- Locks the hinge of a drone's folding arm, by hand and without tools, and stays on the arm when open.
- Datum: the hinge's butt faces; z runs outward along the arm.
- Inner half: 42 mm round, with a male M44 x 1.5 thread from z −26 to −15.
- Outer half: 42 mm round to z 17, then a 45° cone down to 34 mm at z 21. A 35 mm carbon tube follows.
- Full rotor thrust bends the joint with 57 N m; the hand gives about 5 N m.
- Unlocked, it slides out along the tube, braked by an O-ring of 34.5 x 1.5 that it carries.
- Used with wet gloves, in grit and pesticide.
- Yearly need: 2,000.

A union nut does the whole job: a thread at one end takes the inner half, and a 45° cone at the other centres the outer half and pulls the butt faces together.

Between them the bore is 42.1 mm, 0.1 mm over both halves, so the sleeve also splints the joint against the 57 N m. An M44 x 1.5 nut thread has a minor diameter of 42.4 mm, so it slides over the 42 mm outer half. Ten millimetres of thread means about seven turns.

The lip is bored 35.4 mm for the tube, with a groove 2 mm wide and 37.5 mm across for the O-ring.

Wet gloves need a grip. Sixteen flutes, 1 mm deep, come with the extruded bar, which saves milling them on 2,000 pieces. The sleeve is sawn off and turned to 49 mm outside and 54 mm long. Under a flute 1.5 mm of aluminium remains over the thread.

The part in build123d (millimetres):

```python
"""Locking sleeve."""

import math
from build123d import *

KNUCKLE_D = 42
CONE_Z = 17  # the sleeve is a union nut: its greased 45 degree cone centres the hinge's outer half and draws it onto the inner half
LOCK_D = 44
LOCK_RELIEF = 3
LOCK_Z = (-26, -15)
SLEEVE_D, SLEEVE_Z, SLEEVE_PLAY = 49, (-25, 29), 0.1
WIPER_GROOVE = (37.5, 2)
WIPER_Z = 25.5
FLUTES, FLUTE_DEPTH = 16, 1
TUBE_D = 35


def sin(a):
    return math.sin(math.radians(a))


def cos(a):
    return math.cos(math.radians(a))


_k = KNUCKLE_D / 2
_lip = TUBE_D / 2 + 0.2
_groove = WIPER_GROOVE[1] / 2
_slip = _k + SLEEVE_PLAY / 2
SLEEVE = [(SLEEVE_D / 2, SLEEVE_Z[0], 0.8), (SLEEVE_D / 2, SLEEVE_Z[1], 1.5), (_lip, SLEEVE_Z[1], 0.4), (_lip, WIPER_Z + _groove), (WIPER_GROOVE[0] / 2, WIPER_Z + _groove),
          (WIPER_GROOVE[0] / 2, WIPER_Z - _groove), (_lip, WIPER_Z - _groove), (_lip, CONE_Z + _k - _lip), (_slip, CONE_Z + _k - _slip), (_slip, LOCK_Z[1] + LOCK_RELIEF),
          (LOCK_D / 2 + 0.2, LOCK_Z[1] + LOCK_RELIEF), (LOCK_D / 2 + 0.2, LOCK_Z[1]), (LOCK_D / 2, LOCK_Z[1]), (LOCK_D / 2, SLEEVE_Z[0], 0.3)]


def chamfered(points):
    """The corners of an outline; one with a third figure is broken by that much."""
    out = []
    for before, (x, y, *c), after in zip([points[-1], *points], points, [*points[1:], points[0]]):
        for px, py, *_ in (before, after) if c else ():
            step = c[0] / math.hypot(px - x, py - y)
            out.append((x + (px - x) * step, y + (py - y) * step))
        out += [] if c else [(x, y)]
    return out


def half_section(points):
    with BuildSketch(Plane.XZ) as section:
        Polygon(*chamfered(points), align=None)
    return section.sketch


def fluted(r):
    """The sleeve's extruded outline, with lands at the radius r."""
    floor, pitch = SLEEVE_D / 2 - FLUTE_DEPTH, 360 / FLUTES
    return [(q * cos((k + f) * pitch), q * sin((k + f) * pitch)) for k in range(FLUTES) for q, f in ((r, 0), (floor, 0.12), (floor, 0.4), (r, 0.52))]


FLUTED_STOCK_R = SLEEVE_D / 2 + 0.6

with BuildPart() as sleeve:
    with BuildSketch(Plane.XY.offset(SLEEVE_Z[0])):
        Polygon(*fluted(FLUTED_STOCK_R), align=None)
    extrude(amount=SLEEVE_Z[1] - SLEEVE_Z[0])
    revolve(half_section(SLEEVE), Axis.Z, mode=Mode.INTERSECT)

result = sleeve.part
```
